Two upright side frames of 20 mm round tube stand with their tube centres 364 mm apart. Design the member that holds them together. One part number must serve four places: top, bottom, and front and rear at half height. At the top and bottom the frame tube that it meets runs from front to rear; at the front and rear that tube runs upright.

The top one is also the cart's handle. Two gloved hands pull it rearward with up to 250 N to tip the loaded cart. The front and rear ones must stop the frame swaying sideways.

The cart is painted after it is joined up and is left out in rain. No member may trap air or water, whichever way it is mounted. Quantity: 12,000 a year.

The gap between the frame tubes is 364 - 20 = 344 mm, and that is the length. I use 20 x 1.5 round tube in S235 steel, which suits a hand. At 250 N in the middle it sees 250 x 344 / 4 / 343 = 63 MPa across its vent hole.

To avoid machined copes, both ends are pressed shut for 3 mm, which makes a flat about 31 mm wide and 3 mm thick, and the flat is welded along the frame tube. Both flats lie in one plane. At the front and rear they stand upright and resist sway edge-on; at the top they lie level and take the handle's pull edge-on. Each end is round again after a further 24 mm, which leaves 290 mm of grip.

With both ends welded shut the tube needs a vent. One 3 mm hole at mid-length, at 45° to the flats, slants downward in either mounting and points nearly straight down when the cart is tipped back, so it drains too.

The part in CadQuery (millimetres):

```python
"""Cross tube. Both ends are pressed shut in the xy plane, and butt on the loops."""

from math import pi
import cadquery as cq

WIDTH = 384
TUBE_D = 20
TUBE_WALL = 1.5
FLAT_L, FLAT_TAPER = 3, 24  # a cross tube's end is pressed shut so far, and is round again so much further on
FLAT_W = pi * (TUBE_D - TUBE_WALL) / 2 + TUBE_WALL
VENT_D = 3
VENT_TURN = 45
SPAN = WIDTH - TUBE_D  # between the middles of the loops
CROSS_L = SPAN - TUBE_D

shut = CROSS_L / 2 - FLAT_L


def taper(inset):
    return (
        cq.Workplane("YZ", origin=(shut - FLAT_TAPER, 0, 0))
        .slot2D(0.1 + TUBE_D - 2 * inset, TUBE_D - 2 * inset)
        .workplane(offset=FLAT_TAPER)
        .slot2D(FLAT_W - 2 * inset, 2 * (TUBE_WALL - inset))
        .loft()
    )


flat = cq.Workplane("YZ", origin=(shut, 0, 0)).slot2D(FLAT_W, 2 * TUBE_WALL).extrude(FLAT_L)
vent = (
    cq.Workplane("XY")
    .circle(VENT_D / 2)
    .extrude(TUBE_D)
    .rotate((0, 0, 0), (1, 0, 0), 180 + VENT_TURN)
)

tube = (
    cq.Workplane("YZ")
    .circle(TUBE_D / 2)
    .circle(TUBE_D / 2 - TUBE_WALL)
    .extrude(shut - FLAT_TAPER)
    .union(taper(0))  # the taper's outside, then its inside
    .cut(taper(TUBE_WALL - 0.05))
    .union(flat)
    .mirror("YZ", union=True)
    .cut(vent)
)

result = tube
```
